- Turns a motor's worm drive into a slow spur drive in a toy's gearbox. It runs free on a fixed 1.5 mm steel pin.
- Datum: lower thrust face, z 0; upper thrust face, z 11.4.
- Worm: acetal, one start, right-handed, module 0.4, pitch diameter 4.6, its axis 8.3 mm from the pin at z 9.8. The reduction is 30:1.
- Driven gear: 30 teeth, module 0.5, shifted -0.35, 10 mm from the pin, tip radius 7.9, z 0.4 to 2.9. It can lift by 0.5 while turning.
- That gear's shaft carries a 5 mm collar from z 8.4 to 9.2.
- 333 rpm at work. Worst torque 15 mN·m, when a child forces the toy.
- 200,000 a year, greased, in damp rooms too.

Nylon is chosen to run against the acetal worm, since unlike plastics wear less on each other.

The wheel has 30 teeth of module 0.4, 2.4 mm wide, centred on the worm. True helical teeth would need a mould that unscrews. Instead each flank leans by the worm's 5° over one half of its width only, and the mould parts through the middle. Contact is shorter, but 15 mN·m is only 2.5 N at the teeth.

Below it is a pinion of 10 teeth, module 0.5. At 6.0 N over 2.5 mm its teeth see about 6.0 / (2.5 x 0.5 x 0.3) = 16 MPa. It is 4 mm long, so the driven gear stays in mesh when it lifts, and the wider cone above starts clear of it.

The bore is 1.64 mm at its waist and opens toward both ends, as two core pins leave it. The whole is 11.2 mm long, which leaves 0.2 mm of end play.

The part in CadQuery (millimetres):

```python
"""Worm wheel."""

import math
import cadquery as cq

DRAFT = 0.6
MODULE = 0.4
SHIFT = 0.35
BACKLASH = 0.08
TWIST_MODULE = 0.5
TWIST_PINION = 10
WORM_TEETH = 30
WORM_PITCH_D = 4.6
WORM_Z = 17
WORM_WHEEL_Z, WORM_WHEEL_WAIST = (WORM_Z - 1.2, WORM_Z + 1.2), 13
CLUTCH_Z = 7.6
WORM_PIN_D = 1.5


def polar(r, angle):
    return r * math.cos(math.radians(angle)), r * math.sin(math.radians(angle))


def lean(height, draft=DRAFT):
    return abs(height) * math.tan(math.radians(draft))


def peg(d, z0, z1):
    """A round boss or core pin, d across at z0, that widens toward z1 by the draft."""
    return cq.Solid.makeCone(d / 2, d / 2 + lean(z1 - z0), abs(z1 - z0), cq.Vector(0, 0, z0), cq.Vector(0, 0, z1 - z0))


def teeth(z, module, count, backlash=BACKLASH, shift=None, turn=0):
    """An involute gear's outline, a tooth on +x. Pinions are shifted out and their wheels in; the long teeth keep two in mesh when the bearings' play opens the centres."""
    shift = shift if shift is not None else SHIFT if count < 17 else -SHIFT
    pitch, angle = module * count / 2, math.radians(20)
    addendum, dedendum = (0.95, 1.25) if count < 17 else (1.1, 1.2) if shift else (1, 1.2)
    base, root, tip = pitch * math.cos(angle), pitch + module * (shift - dedendum), pitch + module * (shift + addendum)

    def involute(r):
        a = math.acos(min(base / r, 1))
        return math.tan(a) - a

    def half(r):
        return math.degrees((module * (math.pi / 2 + 2 * shift * math.tan(angle)) - backlash / 2) / (2 * pitch) + involute(pitch) - involute(r))

    foot = max(base, root)
    middle = (foot + tip) / 2
    outline = cq.Workplane("XY", origin=(0, 0, z)).transformed(rotate=(0, 0, turn)).moveTo(*polar(root, -half(root)))
    for at in (k * 360 / count for k in range(count)):
        if foot > root:
            outline = outline.lineTo(*polar(foot, at - half(foot)))
        outline = (
            outline.threePointArc(polar(middle, at - half(middle)), polar(tip, at - half(tip)))
            .threePointArc(polar(tip, at), polar(tip, at + half(tip)))
            .threePointArc(polar(middle, at + half(middle)), polar(foot, at + half(foot)))
        )
        if foot > root:
            outline = outline.lineTo(*polar(root, at + half(root)))
        outline = outline.threePointArc(polar(root, at + 180 / count), polar(root, at + 360 / count - half(root)))
    return outline.close()


def make_worm_wheel():
    """Each flank leans by the worm's lead angle over one half of the face, so that the wheel leaves a plain mould.
    The lower thrust face, the brief's z 0, lies at z 7.2 here; the wheel is drawn 0.1 above it, in the middle of its end play."""
    foot, (low, high) = CLUTCH_Z - 0.3, WORM_WHEEL_Z
    skew = (high - WORM_Z) * MODULE / WORM_PITCH_D
    sections = [
        teeth(
            z,
            MODULE,
            WORM_TEETH,
            backlash=BACKLASH + 2.2 * abs(way) * skew,
            shift=0,
            turn=way * math.degrees(skew / MODULE / WORM_TEETH),
        ).val()
        for z, way in ((low, -1), (WORM_Z, 0), (high, 1))
    ]
    gear = (
        teeth(foot, TWIST_MODULE, TWIST_PINION)
        .extrude(4)
        .union(cq.Workplane(obj=peg(6.4, foot + 4, low)))
        .union(cq.Workplane(obj=cq.Solid.makeLoft(sections, True)))
        .union(cq.Workplane(obj=peg(3.6, high + 0.3, high)))
    )
    for end in (foot, high + 0.3):
        gear = gear.cut(cq.Workplane(obj=peg(WORM_PIN_D + 0.14, WORM_WHEEL_WAIST, end)))
    return gear


result = make_worm_wheel()
```
